Before anyone goes near the rotors of a spraying drone, the operator flips an arming switch on the body's side. This part holds that switch where it is easily seen and reached.

Taking the body's upright side wall and the switch's seat as datum planes:
- Two M3 screws enter the wall 12 mm below the seat, 18 mm apart fore and aft.
- The switch stands upright, 10 mm out from the wall and 2 mm ahead of the front screw. It has an M6 neck and a nut 10 mm across flats.
- Below the seat its body is 8 mm deep from the wall outward, 13 mm long and about 10 mm high.
- A gloved thumb may press down with 50 N.
- Rain, sun and spray liquid.
- 1,000 a year; no money for a tool.

An angle with one bend does the job: a flange on the wall and a shelf for the switch. Cut by laser and bent from 5052-H32 sheet, it needs no tool, and the alloy bends well and stands the weather. Left as bare metal, it shows up against a dark body.

The sheet is 1.5 mm thick and 34 mm wide. A thumb's 50 N at 10 mm gives 0.5 N m at the bend; on 12.7 mm³ that is 39 MPa, so it does not give.

The shelf reaches out 20 mm, enough for the nut, and its outer corners have a radius of 5 mm to spare gloves. The flange hangs 18 mm down, so the screw holes lie well clear of the bend. Their button heads pass behind the switch's body with nearly 3 mm to spare. The holes are 6.2 mm for the switch and 3.4 mm for the screws.

The model, in build123d:

```python
"""Switch bracket."""

from math import radians, tan
from build123d import *

WALL, FLOOR = 3, 247
FLOOR_TOP = FLOOR + WALL
RAIL_X = 101
RAIL_W = 20
RAIL_FROM = -97
RAIL_SCREWS = (8, 26)
RAIL_WEB_Z = 36
SWITCH_AT, BRACKET_T = (-124, -91, 298), 1.5
UP = (Align.CENTER, Align.CENTER, Align.MIN)
CUT = Mode.SUBTRACT


def post(d, start, end, draft=0, mode=Mode.ADD):
    """A round boss from one point to another, d across at its start and narrowing by its draft."""
    way = Vector(end) - Vector(start)
    with Locations(Plane(start, z_dir=way)):
        if draft:
            Cone(d / 2, d / 2 - way.length * tan(radians(draft)), way.length, align=UP, mode=mode)
        else:
            Cylinder(d / 2, way.length, align=UP, mode=mode)


def bore(d, start, end, draft=0):
    post(d, start, end, draft, CUT)


def spot(place, *point):
    return [round(v, 9) for v in (place * Pos(*point)).position]


BRACKET_SCREWS = [(-RAIL_X - RAIL_W / 2 - WALL, RAIL_FROM + y, FLOOR_TOP + RAIL_WEB_Z) for y in RAIL_SCREWS]


def angle_section(long, drop, t):
    """Sheet with one bend: its top runs from the corner along x, its flange hangs down at x = 0."""
    with BuildSketch() as section:
        Polygon((0, 0), (0, -drop), (t, -drop), (t, -t), (long, -t), (long, 0), align=None)
        fillet(section.vertices().sort_by_distance((t, -t, 0))[0], t)
        fillet(section.vertices().sort_by_distance((0, 0, 0))[0], 2 * t)
    return section.sketch


BRACKET_AT = Pos(BRACKET_SCREWS[0][0], -82, SWITCH_AT[2]) * Rot(0, 0, 180)
BRACKET_REACH, BRACKET_DROP, BRACKET_W = 20, 18, 34
BRACKET_HOLES = [spot(BRACKET_AT.inverse(), *at) for at in (SWITCH_AT, *BRACKET_SCREWS)]

with BuildPart() as bracket:
    extrude(Plane.XZ * angle_section(BRACKET_REACH, BRACKET_DROP, BRACKET_T), BRACKET_W / 2, both=True)
    fillet(bracket.edges().filter_by(Axis.Z).group_by(Axis.X)[-1], 5)
    bore(6.2, BRACKET_HOLES[0], Vector(BRACKET_HOLES[0]) - (0, 0, BRACKET_T))
    for at in BRACKET_HOLES[1:]:
        bore(3.4, at, Vector(at) + (BRACKET_T, 0, 0))

result = bracket.part
```
